This member closes one end of a cargo vehicle's welded frame. Take the frame's centreline and top surface as datum. Four lengthwise hollow sections, each 100 wide and 250 deep, butt against its inner face at 544 and 1,190 mm either side of centre, with their tops on the datum. Two upright plates, 594 mm out, straddle it with slots 100 mm wide. Two more, with inner faces 1,240 mm out and a 10 mm drain hole centred 16 mm above the member's underside, cover its ends. A flat floor, upright wall plates and small gussets are welded on top.

A wheel stands 970 mm out, some way beyond the member, and pushes up with 53 kN at worst. Size the member as if it alone had to carry that between the plates. It lives outdoors in rain and de-icer. We need 80 a year.

The neighbours ask for a straight piece 2,480 mm long, 100 wide and 250 deep, so what remains is how much metal to put in it. A standard hollow section in S355 fits: it is stiff in twist, gives flat faces to weld to, and needs only two square saw cuts. The 100 mm slots leave it no room, though: a rolled section may be 0.8 mm over its width, and its tall sides may bulge. So I ask the designer of the two slotted plates to make their slots 102 mm wide. A true section then has 1 mm on each side, which the welds bridge, and one that is 0.8 mm over still has 1.2 mm in all. Each delivery is measured over the bulge before the plates are cut: if any section passes 101 mm, the slots for that lot are cut 1 mm wider than the widest. This member keeps its nominal 100 mm.

With the wheel 376 mm from one plate and 270 from the other, the moment is 53 kN x 376 x 270 / 646 = 8.3 kN m. A 5 mm wall has a section modulus of about 204,000 mm³, so the stress is 41 MPa. The wall matches the work of welding the beams and floor to it more than it does this load.

I put no holes in it. The end plates close the section and let all but the last 6 mm of any water drain out, and it is painted with the frame.

CAD program (FreeCAD, mm):

```python
"""End beam, along x from the frame's centreline; z = 0 is its mid-depth, 125 under the frame's top surface."""

import FreeCAD as App
import Part
from FreeCAD import Vector

BEAM_W = 100
BEAM_H = 250
BEAM_WALL = 5
BEAM_R = 10
OUTER_X = 1190
FRAME_X = OUTER_X + BEAM_W / 2


def rounded(w, h, radius, x0, x1):
    """Bar along x from x0 to x1, its w by h section with round corners."""
    bar = Part.makeBox(x1 - x0, w, h, Vector(x0, -w / 2, -h / 2))
    edges = [e for e in bar.Edges if e.BoundBox.XLength > (x1 - x0) / 2]
    return bar.makeFillet(radius, edges)


def hollow_section(w, h, wall, radius, x0, x1):
    outer = rounded(w, h, radius, x0, x1)
    inner = rounded(w - 2 * wall, h - 2 * wall, radius - wall, x0, x1)
    return outer.cut(inner)


result = hollow_section(BEAM_W, BEAM_H, BEAM_WALL, BEAM_R, -FRAME_X, FRAME_X)
Part.show(result)
```
